- Four of these clamp the end blocks of an air cylinder onto its tube: 4,000 a year.
- From the front nut's seat (datum), each passes 60.3 mm of steel blocks, 108 mm in the open beside the tube and 31.75 mm of rear block. The rear nut seats at 200 mm.
- Holes in the blocks are 9.9 mm. The rod's axis lies 5.1 mm from the tube's surface.
- Nuts are 3/8-24 UNF, 8.3 mm high, tightened to 34 N m.
- Service load is 2.3 kN per rod at 17.2 bar. A hard piston landing may bring about 16 kN.
- Used indoors, in a dusty workshop.

The tightening torque sets the material: 34 / (0.2 × 0.009525) gives about 17.8 kN, or 315 MPa on the thread's 56.6 mm². Hardened and tempered 42CrMo4 carries that with room for the landing load.

At thousands a year, rolling pays. Wire of 8.8 mm, the thread's pitch diameter, is cut off and pointed, and a thread is rolled up to 9.525 mm on each end. Nothing is turned away, and the slim shank keeps 0.7 mm from the tube.

The rod is 222 mm long and stands 11 mm out of each nut seat, so 2.7 mm shows past the nut. Each thread is 20 mm long and runs 9 mm into the block, which leaves the nut free to draw up. Both ends are alike. Black paint guards against rust.

The part in CadQuery (millimetres):

```python
"""Tie rod. z = 0 is its front end, 11 mm ahead of the front nut's seat; Z points to the rear."""

import cadquery as cq

IN = 25.4
STROKE = 3 * IN
RETAINER_T = 0.625 * IN
HEAD_T = 1.75 * IN
CAP_T = 1.25 * IN
PISTON_T = 1.25 * IN
HEAD_FACE_X = RETAINER_T + HEAD_T  # the faces that the piston lands on
CAP_FACE_X = HEAD_FACE_X + PISTON_T + STROKE
BODY_L = CAP_FACE_X + CAP_T
TIE_THREAD, TIE_PITCH = 0.375 * IN, IN / 24
TIE_WIRE = 8.8  # the shank is the wire at the pitch diameter, on which both threads are rolled up
TIE_PROUD = 11
TIE_L = BODY_L + 2 * TIE_PROUD
TIE_THREAD_L = 20


def half_section(points):
    """A half section, as (radius, z), to be turned about Z."""
    return cq.Workplane("XZ").polyline(points).close()


def thread_chamfer(pitch):
    return round(0.7 * pitch, 1)


c = thread_chamfer(TIE_PITCH)
end = [(0, 0), (TIE_THREAD / 2 - c, 0), (TIE_THREAD / 2, c), (TIE_THREAD / 2, TIE_THREAD_L), (TIE_WIRE / 2, TIE_THREAD_L)]
rod = half_section(end + [(r, TIE_L - z) for r, z in reversed(end)]).revolve(360, (0, 0, 0), (0, 1, 0))

result = rod
```
